A detergent cartridge is made of two halves that meet on an upright plane. This is the shallower half; the other is 29 mm deep.

Datum: the seam plane, y from the front face, z from the bottom, mm.

- The cartridge drops into a well 48.8 wide, so this half can be 19 deep. Side outline, same as the other half's: front 128 high; bottom flat to y 29, then rising to (73, 58); rear upright to z 98.5, stepping back to y 96, then up to the top.
- The other half's edge has a tongue 0.8 high, set in 0.8 from the outline.
- Bought rubber valves sit across the seam: outlet, Ø12 hole, in the bottom at y 14; breather, Ø4 hole, in the rear face at z 116. Both suit a wall of 1.6.
- The whole must hold at least 320 ml, never leak, and survive posting.
- 30,000 a year, plus refills.

Posting and a strong detergent both point to HDPE: it is tough, resists detergent and welds to itself. Glue hardly holds on it, so the halves are welded. Detergent can slowly crack HDPE that is under stress, as it is beside a weld, so the order must name a moulding grade that resists stress cracking; common ones don't.

Two open half-shells need only simple tools, and the hollow between them could not be injection-moulded in one piece. A blow-moulded bottle would have no seam, but its wall varies. Here the wall is an even 1.6 mm, which the valves' grooves also want. The seam has a step 0.8 mm deep that receives the other half's tongue. It lines the halves up by itself and lengthens the path a leak would have to take.

A hot plate melts away about 0.5 mm of each half. Halves moulded to meet exactly on the seam plane would leave the breather's 4 mm hole only 3 mm wide across the seam and pinch its valve. So the edge and the floor of the step both stand 0.5 mm further out: this half is moulded 19.5 mm deep, and the weld brings it down to 19. The other half's designer is asked to add the same 0.5 mm to its edge and its tongue. The holes' centres stay on the seam plane, and from there their sides run straight out to the edge. The melt that is squeezed out leaves a bead about 0.7 mm high along the seam, but the well is only 0.4 mm clear of the cartridge's front. So the bead must be trimmed off outside, and at the valve holes before the valves go in, or the cartridge jams and the rubber doesn't seal.

Each valve hole lies half in this piece, so it is a notch in the edge and needs no slide. The rubber closes over the seam. The sides lean 1° for release. Corners of the outline are rounded to 4 mm and the outer edge to 2.5 mm, where a dropped cartridge would crack first. At its welded depth of 19 mm this half holds nearly 140 ml, and the whole about 358.

CAD program (CadQuery, mm):

```python
"""Cartridge lid, drawn where it sits in the product: the seam plane is x = 161, the front face y = 212 and the bottom z = 412."""

import math
import cadquery as cq

TOP_Z = 509
CARTRIDGE_X0, CARTRIDGE_SEAM, CARTRIDGE_X1, CARTRIDGE_TOP = 142, 161, 190, 540
CARTRIDGE_Y0, CARTRIDGE_Y1, CARTRIDGE_Y2 = 212, 285, 308
BREATHER_Z, BREATHER_HOLE, OUTLET_HOLE = 528, 4, 12
CARTRIDGE_LOW = 412
CARTRIDGE_SLOPE = ((241, 412), (285, 470))
SPIKE_Y = 226
WELD_STOCK = 0.5  # what the hot plate melts away of each half


def notch(x, y, z0, z1, d):
    """Half a round hole of diameter d, whose sides run straight on from its centre toward +x."""
    return cq.Workplane("XY", origin=(x + d, y, z0)).slot2D(3 * d, d).extrude(z1 - z0)


def notch_y(x, z, y0, y1, d):
    return cq.Workplane("XZ", origin=(x + d, y1, z)).slot2D(3 * d, d).extrude(y1 - y0)


def cartridge_body(x0, x1, t):
    """One half of the cartridge, from its edge at x0 to its side at x1."""
    outline = [(CARTRIDGE_Y0, CARTRIDGE_TOP), (CARTRIDGE_Y0, CARTRIDGE_LOW), *CARTRIDGE_SLOPE, (CARTRIDGE_Y1, TOP_Z + 1.5), (CARTRIDGE_Y2, TOP_Z + 1.5), (CARTRIDGE_Y2, CARTRIDGE_TOP)]
    way = math.copysign(1, x1 - x0)
    start = x0 - way * t
    side = cq.Wire.makePolygon([cq.Vector(start, y, z) for y, z in outline], close=True)
    side = side.fillet2D(4, side.Vertices())
    if t:
        side = side.offset2D(-t)[0]
    return (
        cq.Workplane("YZ", origin=(start, 0, 0))
        .newObject([side])
        .toPending()
        .extrude(x1 - x0, taper=1)
        .faces(">X" if way > 0 else "<X")
        .edges()
        .fillet(2.5 - t)
    )


side_x = CARTRIDGE_X0
edge_x = CARTRIDGE_SEAM + WELD_STOCK  # the edge as moulded; the weld brings it back to the seam plane

half = (
    cartridge_body(edge_x, side_x, 0)
    .cut(cartridge_body(edge_x, CARTRIDGE_X1, 0.8))  # the step of the welded seam
    .cut(cartridge_body(edge_x, side_x, 1.6))
)

# for the outlet valve and the breather
half = half.cut(notch(CARTRIDGE_SEAM, SPIKE_Y, CARTRIDGE_LOW - 1, CARTRIDGE_LOW + 4, OUTLET_HOLE))
half = half.cut(notch_y(CARTRIDGE_SEAM, BREATHER_Z, CARTRIDGE_Y2 - 4, CARTRIDGE_Y2 + 1, BREATHER_HOLE))

result = half
```
